This is the left front leg of a toy grand piano, fitted by the buyer.

Datum: y from the case's front face, z from the floor of the room.

- Carries the flat underside of the case at z = 365.
- Worst load: 300 N straight down, a leaning child plus a share of the piano's weight.
- An M6 bolt comes down out of the case at y = 51, on the middle plane of the leg, and reaches 39 mm into it. It must bear repeated fitting.
- A wooden block, 25 mm thick, 56 mm long and 35 mm high, is glued to the inner face, flush with the top and centred at y = 96. Two 4 x 40 wood screws at y = 80 and 112, z = 347.5, pass through it and reach 15 mm into the leg. A second M6 bolt, the rear one, goes up through the block into the case at y = 96.
- Stays between y = 0 and 160, clear of the child's knees.
- Curved, in keeping with a grand piano; painted white.
- 20,000 a year.

An S-curve routed from 18 mm MDF gives the look and takes paint well. The top is a flat seat 108 mm long, from y = 33 to 141, which covers both the bolt and the block. The foot is about 45 mm long.

The leg is narrowest, about 33 mm, some 100 mm above the floor. If the load reaches the floor at the front of the foot, its lever there is about 39 mm: 300 x 39 / (18 x 33² / 6) = 3.6 MPa. Straight compression adds 0.5 MPa; together they are well within MDF's strength.

A thread in the edge of MDF would strip, so the bolt ends in a steel cross dowel. Its 10 mm hole crosses the leg 28 mm below the seat, and the bolt's own hole is 44 mm deep.

The block's screw pilots stop 15.5 mm deep, short of the outer face. Edges are rounded to 4 mm, except at the seat, which stays square to meet the case.

CAD program (CadQuery, mm):

```python
"""Bass (left) leg, lying on its outer face.

x is the brief's y, and y is the brief's z; z runs from the outer face to the inner one.
"""

import cadquery as cq

SOFT_EDGE_R = 4
BLUNT_R = 5
CASE_Z = 365
PILOT_4 = 2.8
CLEAR_M6 = 6.6
LEG_T = 18
LEG_BOLT_Y = 51
LEG_BLOCK, LEG_BLOCK_SCREWS = (25, 56, 35), (-16, 16)  # on the leg's inner face
REAR_BOLT_Y = 96
BLIND_DEPTH = 15.5  # of the screw pilots, in the leg's inner face
LEG_FRONT = [(33, CASE_Z, 0), (1, 266, 160), (56, 125, 160), (19, 20, 90), (17, 0, BLUNT_R)]
LEG_REAR = [(63, 0, BLUNT_R), (61, 28, 140), (83, 122, 230), (67, 238, 140), (137, 336, 45), (141, CASE_Z, 0)]
CROSS_D = 10
CROSS_IN = 28
BOLT_HOLE_DEPTH = 44
LEG_PILOTS = [(REAR_BOLT_Y + v, CASE_Z - LEG_BLOCK[2] / 2) for v in LEG_BLOCK_SCREWS]


def outline(corners):
    """A sketch from (x, y, corner radius) corners."""
    points = [c[:2] for c in corners]
    sketch = cq.Sketch().polygon(points + points[:1])
    for x, y, radius in corners:
        if radius:
            corner = cq.selectors.NearestToPointSelector((x, y, 0))
            sketch = sketch.reset().vertices(corner).fillet(radius)
    return sketch.reset()


def leg_outline():
    return outline(LEG_FRONT + LEG_REAR)


# both faces rounded over, but the seat, the end at the highest y, stays square
leg = (
    cq.Workplane("XY")
    .placeSketch(leg_outline())
    .extrude(LEG_T)
    .faces("|Z")
    .edges("not >Y")
    .fillet(SOFT_EDGE_R)
)

leg = (
    leg.copyWorkplane(cq.Workplane("XY", origin=(0, 0, LEG_T)))
    .pushPoints([(LEG_BOLT_Y, CASE_Z - CROSS_IN)])
    .hole(CROSS_D)
    .pushPoints(LEG_PILOTS)
    .hole(PILOT_4, BLIND_DEPTH)
)

leg = (
    leg.copyWorkplane(cq.Workplane("ZX", origin=(0, CASE_Z, 0)))
    .pushPoints([(LEG_T / 2, LEG_BOLT_Y)])
    .hole(CLEAR_M6, BOLT_HOLE_DEPTH)
)

result = leg
```
